This side plate of a truck's steered drive unit carries one end of the wheel and the whole gear train. Its inner face is 42 mm from the wheel's mid-plane; heights count from the floor, on the vertical centreline. A 52 x 15 ball bearing at 105 locates the wheel endwise, a 21 x 12 needle bearing at 191 carries the countershaft, and the motor's flange (pilot 40, four M6 on a 64 square) sits inside at 269.75. At 343, two M12 screws (±44) and two 8 mm dowels (±61) join it to the carrier. A gear case closes the outside with M6 screws at ±85 (110 and 186 high) and ±60 (45 and 251), and 8 mm dowels at -85/135 and 85/161. A ring gear turns with the unit from 358 up. It takes half of a 9 kN wheel load and 2 kN of pull at the tread; 500 a year.

The gears run at fixed centres, 86 and 78.75 apart, so the three bores must agree. I cut the plate from S355, face both sides, and bore all three centres and the dowel holes in one set-up.

The wheel bearing sets the thickness: 15 for its seat and 5 for a shoulder behind it make 20. The seat opens outward, and six M4 threads round it take a retaining ring, so the bearing holds the wheel both ways.

The motor's screws go in from the gear side. Their heads are sunk 10 deep, under the joint face.

The 8.02 holes at the top slide over the carrier's dowels, while the case's dowels are pressed in here.

The outline follows the holes. It is 188 wide beside the gears, 9 beyond the outer screws, and 140 at the top. It ends at 357, 1 under the ring gear, and 26 above the floor. Blackening protects it without filling the seats.

The part in FreeCAD (millimetres):

```python
"""Gear cheek. Its inner face is z = 0, with Z toward the gears; Y is the height above the floor."""

import math
import FreeCAD as App
import Part
from FreeCAD import Vector

Z = Vector(0, 0, 1)
SIDES = (-1, 1)
SNUG = 0.02
LEAD_IN = 0.5
EDGE_BREAK = 0.3  # on the cut edges that a hand meets, where the piece isn't tumbled
PITCH = {3: 0.5, 4: 0.7, 5: 0.8, 6: 1, 8: 1.25, 10: 1.5, 12: 1.75, 16: 2}
CLEAR = {3: 3.4, 4: 4.5, 5: 5.5, 6: 6.6, 8: 9, 10: 11, 12: 13.5}
BEARING = {6005: (25, 32, 47, 12), 6202: (15, 21.4, 35, 11), 6204: (20, 28.6, 47, 14), 6205: (25, 33.6, 52, 15), 6805: (25, 28.8, 37, 7)}  # all are sealed ones (2RS)
NEEDLE_BEARING = (15.03, 21, 12)
WHEEL_D = 210
AXLE_Z = WHEEL_D / 2
PINION_TEETH = 17
FIRST_TEETH = 109
FIRST_MODULE = 1.25
FINAL_TEETH = 69
FINAL_MODULE = 2
COUNTER_Z = AXLE_Z + FINAL_MODULE * (PINION_TEETH + FINAL_TEETH) / 2
MOTOR_Z = COUNTER_Z + FIRST_MODULE * (PINION_TEETH + FIRST_TEETH) / 2
CHEEK_T = 20
CASE_SCREWS = [(s * 85, z) for s in SIDES for z in (110, 186)] + [(s * 60, z) for s in SIDES for z in (45, 251)]
CASE_DOWELS = [(-85, 135), (85, 161)]
MOTOR_HOLES = 64
CARRIER_Z, CARRIER_T, CARRIER_HALF = 328, 30, 70
CHEEK_SCREWS, CHEEK_DOWELS = ([(s * y, CARRIER_Z + 15) for s in SIDES] for y in (44, 61))
DOWEL_SLIP = 8.02  # the dowels are pressed into one piece and slide in the other
RETAINER_PCD = 64
AXLE_BORE = 44
MOTOR_PILOT = 40
RING_Z = CARRIER_Z + CARRIER_T


def grid(w, h, at=(0, 0)):
    """The corners of a rectangular hole pattern."""
    return [(at[0] + i * w / 2, at[1] + j * h / 2) for i in SIDES for j in SIDES]


def bolt_circle(d, count, start=0):
    turns = [math.radians(start + 360 * k / count) for k in range(count)]
    return [(d / 2 * math.cos(t), d / 2 * math.sin(t)) for t in turns]


def both_sides(*half):
    """A symmetric outline from its right half."""
    return [*half, *((-p[0], *p[1:]) for p in reversed(half))]


def outline(*corners):
    """A face through corners (x, y, radius)."""
    points = [Vector(x, y, 0) for x, y, radius in corners]
    arcs = []
    for i, (x, y, radius) in enumerate(corners):
        corner = points[i]
        back = (points[i - 1] - corner).normalize()
        ahead = (points[(i + 1) % len(points)] - corner).normalize()
        half_angle = back.getAngle(ahead) / 2
        reach = radius / math.tan(half_angle)
        middle = (back + ahead).normalize() * (radius / math.sin(half_angle) - radius)
        arcs.append((corner + back * reach, corner + middle, corner + ahead * reach))
    edges = []
    for i, arc in enumerate(arcs):
        edges.append(Part.Arc(*arc).toShape())
        edges.append(Part.LineSegment(arc[2], arcs[(i + 1) % len(arcs)][0]).toShape())
    return Part.Face(Part.Wire(edges))


def bore(piece, d, start, way, depth):
    return piece.cut(Part.makeCylinder(d / 2, depth, Vector(*start), way))


def seat_bore(piece, d, start, way, depth):
    """A bearing's seat or a pilot's bore, with its lead-in."""
    piece = bore(piece, d, start, way, depth)
    return piece.cut(Part.makeCone(d / 2 + LEAD_IN, d / 2 - LEAD_IN, 2 * LEAD_IN, Vector(*start), way))


def tapped(piece, d, start, way, depth):
    """A blind thread; its core hole runs three pitches deeper."""
    piece = bore(piece, d, start, way, depth)
    return bore(piece, round(d - PITCH[d], 1), start, way, depth + 3 * PITCH[d])


def deburred(blank, t):
    """A cut piece of thickness t, with its outline and windows chamfered on both faces."""
    return blank.makeChamfer(EDGE_BREAK, [e for e in blank.Edges if abs(e.Length - t) > 0.001])


def cheek_features(piece):
    """The holes that fix a cheek to the carrier."""
    for place in CHEEK_SCREWS:
        piece = bore(piece, CLEAR[12], (*place, 0), Z, CHEEK_T)
    for place in CHEEK_DOWELS:
        piece = bore(piece, DOWEL_SLIP, (*place, 0), Z, CHEEK_T)
    return piece


def make_gear_cheek():
    profile = outline(*both_sides((62, 26, 20), (94, 80, 30), (94, 215, 30), (CARRIER_HALF, 275, 30), (CARRIER_HALF, RING_Z - 1, 4)))
    cheek = deburred(profile.extrude(Z * CHEEK_T), CHEEK_T)
    cheek = cheek_features(cheek)
    cheek = bore(cheek, AXLE_BORE, (0, AXLE_Z, 0), Z, CHEEK_T)
    cheek = seat_bore(cheek, BEARING[6205][2], (0, AXLE_Z, CHEEK_T), -Z, BEARING[6205][3])  # H7: the outer ring slides in
    for x, y in bolt_circle(RETAINER_PCD, 6):
        cheek = tapped(cheek, 4, (x, AXLE_Z + y, CHEEK_T), -Z, 9)
    cheek = seat_bore(cheek, NEEDLE_SEAT[0], (0, COUNTER_Z, CHEEK_T), -Z, NEEDLE_SEAT[1])
    cheek = bore(cheek, MOTOR_PILOT, (0, MOTOR_Z, 0), Z, CHEEK_T)
    for place in grid(MOTOR_HOLES, MOTOR_HOLES, (0, MOTOR_Z)):
        cheek = bore(cheek, CLEAR[6], (*place, 0), Z, CHEEK_T)
        cheek = bore(cheek, 11, (*place, CHEEK_T), -Z, 10)
    for place in CASE_SCREWS:
        cheek = bore(cheek, 6, (*place, 0), Z, CHEEK_T)
    for place in CASE_DOWELS:
        cheek = bore(cheek, 8, (*place, 0), Z, CHEEK_T)
    return cheek


NEEDLE_SEAT = (NEEDLE_BEARING[1] - SNUG, 13)

result = make_gear_cheek()
Part.show(result)
```
